This is the lower half of the weatherproof housing round a spraying drone's centre frame, in sun, rinse water and pesticide; 500 are needed a year. Heights count from the plane of the arms, where its rim meets the upper half across a 1.5 mm seal on the outline (±56, -238), (±63, -275.4), (±166, -215.9), (±166, 215.9), (±86.2, 262), y pointing rearward, and six arms leave through rubber rings of 47.8 mm, at 166 mm from the centre to left and right and at 270 mm on the four diagonals, 60° from those. Inside, M3 tapped blocks lie behind the wall 8 mm below the plane at (±166, ±100), (0, 262) and (0, -238), and the frame's bolts reach 32 mm down; the rear wall takes two 24 mm sockets at x = ±34 and two M12 fittings at x = ±66, all 19 mm below the plane, and a tank begins 54 mm below it. Only the tank's filler stands higher, in the notch at the front of the outline: its nose, within x = ±53 and forward of y = -246, rises to 27 mm below the plane, and the cap on it almost to the plane.

A shallow tub over half a metre long, at 500 a year, suits thermoforming: the tool is cheap and the part needs no ribs. ASA stands up to sun. The wall is 1.8 mm.

The tub is 42 mm deep, which leaves 8 mm inside under the frame's bolts and 12 mm above the tank. Its walls lean 3° so that it leaves the tool, and the floor's edge is rounded to 9 mm so that the sheet isn't drawn thin there.

Each wall with an arm stands nearly square to it. The arm's opening is therefore a plain half-round notch of 47 mm in the rim, slightly smaller than the rubber ring, which the two halves squeeze. Notches, six 3.4 mm screw holes and the four rear holes, 24.5 and 12.5 mm, are cut in a jig after forming.

The model, in CadQuery:

```python
"""Lower shell."""

import math
import cadquery as cq

ARMS = range(6)
DIAGONAL_ARMS = (1, 2, 4, 5)
CLEAR = {3: 3.4, 4: 4.5, 5: 5.5, 6: 6.6, 8: 8.4}  # clearance holes by thread
SHELL_AT = (166, 270)
SHELL_SCREW_Z = 8
SEAL_HOLE = 47
SEAL_L = 18
SHELL_WALL = 1.8
SHELL_DRAFT = 3
SEAM_GAP = 1.5
RIM = [(56, -238), (63, -275.4), (166, -215.9), (166, 215.9), (86.2, 262)]
RIM_ROUNDS = (12, 30)
TUB_DEPTH, TUB_ROUND = 42, 10
SHELL_FIXINGS = [(166, -100, 0), (166, 100, 0), (0, 262, 90), (-166, 100, 180), (-166, -100, 180), (0, -238, 270)]  # x, y, facing
INLET_X, PUMP_SOCKET_X, BREATHER_X, REAR_PORT_Z, INLET_D, SMALL_PORT_D, PORT_PLAY = 34, 66, -66, -19, 24, 12, 0.5


def tan(degrees):
    return math.tan(math.radians(degrees))


def polar(radius, degrees):
    """A point at that radius and angle."""
    return radius * math.cos(math.radians(degrees)), radius * math.sin(math.radians(degrees))


def of_arm(pair, arm):
    return pair[arm in DIAGONAL_ARMS]


def both_sides(half):
    return [*half, *[(-x, y) for x, y in reversed(half)]]


def figure(corners, z, radii):
    """The outline of a polygon at height z, each corner rounded by its own radius."""
    points = [cq.Vector(x, y, z) for x, y in corners]
    face = cq.Face.makeFromWires(cq.Wire.makePolygon(points, close=True))
    for point, r in zip(points, radii):
        corner = min(face.Vertices(), key=lambda v: (v.Center() - point).Length)
        face = face.fillet2D(r, [corner])
    return face.outerWire()


def wall_plane(x, y, facing, z):
    """On the outside of the shells' drafted band at height z, looking outward."""
    lean = math.copysign(tan(SHELL_DRAFT), z)
    back = polar(lean * z, facing)
    return cq.Plane(
        origin=(x - back[0], y - back[1], z),
        xDir=(*polar(1, facing + 90), 0),
        normal=(*polar(1, facing), lean),
    )


REAR_Y = RIM[-1][1]
REAR_PORTS = [(wall_plane(x, REAR_Y, 90, REAR_PORT_Z), d) for x, d in ((-INLET_X, INLET_D), (INLET_X, INLET_D), (PUMP_SOCKET_X, SMALL_PORT_D), (BREATHER_X, SMALL_PORT_D))]


def sides(corners):
    """Each side of a plan as its outward normal and its middle."""
    points = [cq.Vector(x, y, 0) for x, y in corners]
    return [(cq.Vector((b - a).y, -(b - a).x, 0).normalized(), (a + b) * 0.5) for a, b in zip(points, points[1:] + points[:1])]


def drawn_in(corners, amount):
    """The plan with each side moved inward by that amount."""
    lines = [(n, n.dot(middle) - amount) for n, middle in sides(corners)]
    return [((p * n.y - q * m.y) / m.cross(n).z, (q * m.x - p * n.x) / m.cross(n).z) for (m, p), (n, q) in zip(lines[-1:] + lines, lines)]


def plan_rounds(rounds, inset=0):
    """Corner radii of a shell's plan; the notch's corner is hollow, so it grows inward."""
    half = [rounds[0] + inset, rounds[0] - inset, *[rounds[1] - inset] * 3]
    return half + half[::-1]


def tub_plan(z, wall):
    """The drafted outline of the lower shell at height z, drawn in by wall."""
    inset = wall - z * tan(SHELL_DRAFT)
    return figure(drawn_in(both_sides(RIM), inset), z, plan_rounds(RIM_ROUNDS, inset))


def tub_body(wall=0, start=-SEAM_GAP / 2):
    """The lower shell as a solid; with wall, the room in it."""
    body = cq.Solid.makeLoft([tub_plan(start, wall), tub_plan(wall - TUB_DEPTH, wall)], True)
    return cq.Workplane(obj=body).faces("<Z").edges().fillet(TUB_ROUND - 1 - wall)


def bore(plane, diameter, length):
    """A round cutter centred on the plane."""
    return cq.Workplane(plane).circle(diameter / 2).extrude(length / 2, both=True)


ARM_PORTS = [cq.Plane(origin=(*polar(of_arm(SHELL_AT, k), 60 * k), 0), xDir=(0, 0, 1), normal=(*polar(1, 60 * k), 0)) for k in ARMS]
TUB_FIXINGS = [wall_plane(*fixing, -SHELL_SCREW_Z) for fixing in SHELL_FIXINGS]

shell = tub_body().cut(tub_body(SHELL_WALL, 5))
for port in ARM_PORTS:
    shell = shell.cut(bore(port, SEAL_HOLE, 2 * SEAL_L))
for fixing in TUB_FIXINGS:
    shell = shell.cut(bore(fixing, CLEAR[3], 4 * SHELL_WALL))
for port, d in REAR_PORTS:
    shell = shell.cut(bore(port, d + PORT_PLAY, 4 * SHELL_WALL))

result = shell
```
